Each of the two trucks under a cutting gantry is a welded box on two wheels, and this is its upright wall on the table side; 200 are needed a year. Take the truck's lower edge and the beam's centre line as datum: the plate that carries the beam rests on the wall 497.5 mm up and is 394 mm long, and the 24.99 mm wheel axles cross 60 mm up, 580 mm ahead and 405 mm behind. End plates close the box 697 mm ahead and 522 mm behind, deck sheets 300 mm high start 307 mm from the centre line with edges turned down to 277 mm, sheets between deck and beam will follow the wall's edge, nothing may hang below the datum, and each axle loads the wall with up to 1 kN.

This wall links the beam's seat to two axles, and its outline sets the shape of the whole box. I cut it by laser from 8 mm S235 in one piece, so seat and axle holes start from one datum.

The noses are 277 mm high, and the deck's turned-down edges meet them there. From 300 mm up at the deck's end, the edge slopes to 407 mm at the pedestal, then rises straight to the beam's plate. The slope leads the load outward to the axles without a square inner corner at the pedestal's foot.

Stress doesn't set the thickness. At the start of the front nose, 1 kN × 273 mm on a section of 277 x 8 mm gives about 3 MPa. The 8 mm is there for the axle seat and for welding without much warping. In a 25 mm hole the axle presses with 1,000 / (25 × 8) = 5 MPa. The model shows both holes finished. The laser cuts them at 24 mm, and after welding they are bored and reamed to 25 mm in line with those of the opposite wall, as the axle has only 0.01 mm of play. The cut edges are broken by 0.3 mm so that they don't cut hands.

The model, in CadQuery:

```python
"""Inner wall, drawn lying flat: +Y is up and -X is ahead; the origin is on the lower edge, under the beam's centre line."""

import cadquery as cq

EDGE_BREAK = 0.3  # on the cut edges of pieces that are too large to tumble
GROUND_OFF = 0.5  # the seats on beam and trucks are ground after welding, as the mill is too short for them
GIRDER_H = 228
GIRDER_Z = 15
GIRDER_TOP = GIRDER_Z + GIRDER_H
PAD_T = 10
SHIM_T = 2  # packs of 0 to 4 level the rail; its height is reckoned with 2
RAIL_H = 75
RAIL_TOP = GIRDER_TOP + SHIM_T + PAD_T + RAIL_H
TRUCK_Z = 308
TRUCK_WALL = 8
NOSE_Y = -705
TAIL_Y = 530
DECK_H, SHOULDER_H, TRUCK_H, PEDESTAL_Y, SHOULDER_Y = 300, 407, 512, 197, 307
DECK_LEG = 23
TOP_PAD_T = 15 - GROUND_OFF
WHEEL_D = 76
WHEEL_YS = (-580, 405)
AXLE_Z, AXLE_D = RAIL_TOP - TRUCK_Z + WHEEL_D / 2, 25

half = [(SHOULDER_Y, DECK_H - DECK_LEG), (SHOULDER_Y, DECK_H), (PEDESTAL_Y, SHOULDER_H), (PEDESTAL_Y, TRUCK_H - TOP_PAD_T)]
front, rear = NOSE_Y + TRUCK_WALL, TAIL_Y - TRUCK_WALL
wall_outline = [(front, DECK_H - DECK_LEG), (front, 0), (rear, 0), (rear, DECK_H - DECK_LEG)] + half + [(-y, z) for y, z in half[::-1]]

result = (
    cq.Workplane("XY", origin=(0, 0, -TRUCK_WALL / 2))
    .polyline(wall_outline)
    .close()
    .pushPoints([(y, AXLE_Z) for y in WHEEL_YS])
    .circle(AXLE_D / 2)
    .extrude(TRUCK_WALL)
    .faces("|Z")
    .edges("%LINE")
    .chamfer(EDGE_BREAK)
)
```
